Please close the front of the welded box that forms the robot's front axle. Fitters open it to reach the wheel motors' cables; otherwise it must keep out rain, spray and mud.

Take the middle of the opening as datum, y across and z up. The opening is 420 × 162 mm with 12 mm corners. The frame round it is flat and 10 mm thick, and has M5 threads, right through into the box, at y ±44, ±133 and ±222 for z ±93, and two more at y ±222, z 0. The box's end plates stand 476 mm apart, and its top and bottom edges lie at z ±115.

A foam gasket 2 mm thick and 6 mm wide goes round the opening and should be squeezed by 30%. The box warms and cools, so a membrane plug with an M6 thread has to sit somewhere over the opening. No load but thrown grit. 20 a year.

A flat plate does this job. It is laser-cut from 3 mm aluminium 5052, 472 × 226 mm, which leaves 2 mm to the end plates and to the box's edges. The fourteen holes are 5.5 mm for M5 screws.

The gasket must not decide how far the screws pull down. I mill a groove 1.4 mm deep and 7 mm wide, starting at the edge of the opening. The plate then lands on metal, and the 2 mm foam is always squeezed to 1.4 mm, which is the 30% asked for. The groove ends 7 mm outside the opening, just inside the screw holes, so water at a screw is still outside the gasket. It could yet creep down the thread, which runs through the frame into the box. The screws therefore go in with medium-strength threadlocker, fresh each time the cover is closed, which seals the threads.

The M6 thread for the vent is tapped at y 180, z 52, high in one corner and clear of the frame behind.

The model, in CadQuery:

```python
"""Axle cover. The middle of the opening, on the frame's face, lies at x -527, y 0, z 205; the cover's outside looks toward -x."""

import cadquery as cq


def grid(us, vs):
    return [(u, v) for u in us for v in vs]


def both(size, about=0):
    return (about - size, about + size)


CLEAR = {3: 3.4, 4: 4.5, 5: 5.5, 6: 6.6, 8: 9, 10: 11}
CARRIER_Y, CARRIER_T = 250, 12
PANEL_T = 3
GROOVE_DEPTH = 1.4
GROOVE_W = 7
AXLE_WINDOW = (-210, 210, 124, 286, 12)
AXLE_FRONT = -530
AXLE_BOTTOM = 98
AXLE_TOP = 312
AXLE_Y = CARRIER_Y - CARRIER_T
AXLE_SCREWS, AXLE_VENT = grid((-222, -133, -44, 44, 133, 222), (112, 298)) + grid(both(222), (205,)), (180, 257)


def plate(u0, u1, v0, v1, r, a, b):
    """A plate with rounded corners, from x = a to x = b."""
    return (
        cq.Workplane("YZ", origin=(a, (u0 + u1) / 2, (v0 + v1) / 2))
        .rect(u1 - u0, v1 - v0)
        .extrude(b - a)
        .edges("|X")
        .fillet(r)
    )


def band(window, near, far, a, b):
    """A strip round a window, between two distances from its edge."""
    u0, u1, v0, v1, r = window
    outer, inner = (plate(u0 - by, u1 + by, v0 - by, v1 + by, r + by, a, b) for by in (far, near))
    return outer.cut(inner)


def make_axle_cover():
    """A cover that is screwed down on metal, with the groove for its gasket inside the screws."""
    face = AXLE_FRONT + PANEL_T
    return (
        plate(2 - AXLE_Y, AXLE_Y - 2, AXLE_BOTTOM - 6, AXLE_TOP + 6, 5, AXLE_FRONT, face)
        .copyWorkplane(cq.Workplane("YZ", origin=(AXLE_FRONT, 0, 0)))
        .pushPoints(AXLE_SCREWS)
        .circle(CLEAR[5] / 2)
        .cutBlind(PANEL_T)
        .copyWorkplane(cq.Workplane("YZ", origin=(AXLE_FRONT, 0, 0)))
        .pushPoints([AXLE_VENT])
        .circle(6 / 2)
        .cutBlind(PANEL_T)
        .cut(band(AXLE_WINDOW, 0, GROOVE_W, face - GROOVE_DEPTH, face))
    )


result = make_axle_cover()
```
